A gearmotor has to be fixed to a moulded bearing housing in the wheel drive of a small mower; this piece joins them. All sizes are from the motor's axis.

The gearmotor's face is 36 mm across, with a centring pilot of 22 mm and four M3 threads on a 28 mm circle, at 45°. The screws are M3 × 6, and the threads are 7 mm deep.

The housing has a round recess of 45.3 mm and clamps what lies in it against a spigot of 45 mm outside and 38 inside. Four pins of 2.9 mm stand in the recess at 19 mm radius, at 0, 90, 180 and 270°, and take the motor's torque: 5.8 N m at its peak, in both directions. Screw heads must stay within 17.5 mm radius.

The space is sealed but may see dew. Make 40,000 a year.

Plastic under the motor's screw heads would creep and let them go loose, so this joint wants metal. A flat disc of galvanised steel, 1.21 mm thick, is enough, and at 40,000 a year it is pierced and blanked in one progressive tool. The zinc copes with dew.

The disc is 45 mm across and is clamped by its rim. Its centre hole of 22.1 mm fits the motor's pilot and keeps the shaft in line. Four holes of 3.2 mm take the M3 screws; about 4.8 mm of each screw is left for the motor's thread.

Torque goes through four holes of 3.1 mm on the housing's pins: 5.8 / 0.019 / 4 = 76 N on each. The clamp need not carry it by friction.

The narrowest web, between centre hole and screw holes, is 1.35 mm. That is more than the sheet's thickness, so it pierces cleanly.

CAD program (CadQuery, mm):

```python
"""Motor plate."""

import cadquery as cq

GEARMOTOR_PCD = 28.0
GEARMOTOR_PILOT = 22.0
PLATE_T, PLATE_R, PLATE_PIN_R, PLATE_SCREW_HOLE, PLATE_PIN_HOLE = 1.21, 22.5, 19.0, 3.2, 3.1

plate = (
    cq.Workplane("XY")
    .circle(PLATE_R)
    .circle(GEARMOTOR_PILOT / 2 + 0.05)
    .extrude(PLATE_T)
)
screw_holes = (
    cq.Workplane("XY")
    .polarArray(GEARMOTOR_PCD / 2, 45, 360, 4)
    .circle(PLATE_SCREW_HOLE / 2)
    .extrude(PLATE_T)
)
pin_holes = (
    cq.Workplane("XY")
    .polarArray(PLATE_PIN_R, 0, 360, 4)
    .circle(PLATE_PIN_HOLE / 2)
    .extrude(PLATE_T)
)

result = plate.cut(screw_holes).cut(pin_holes)
```
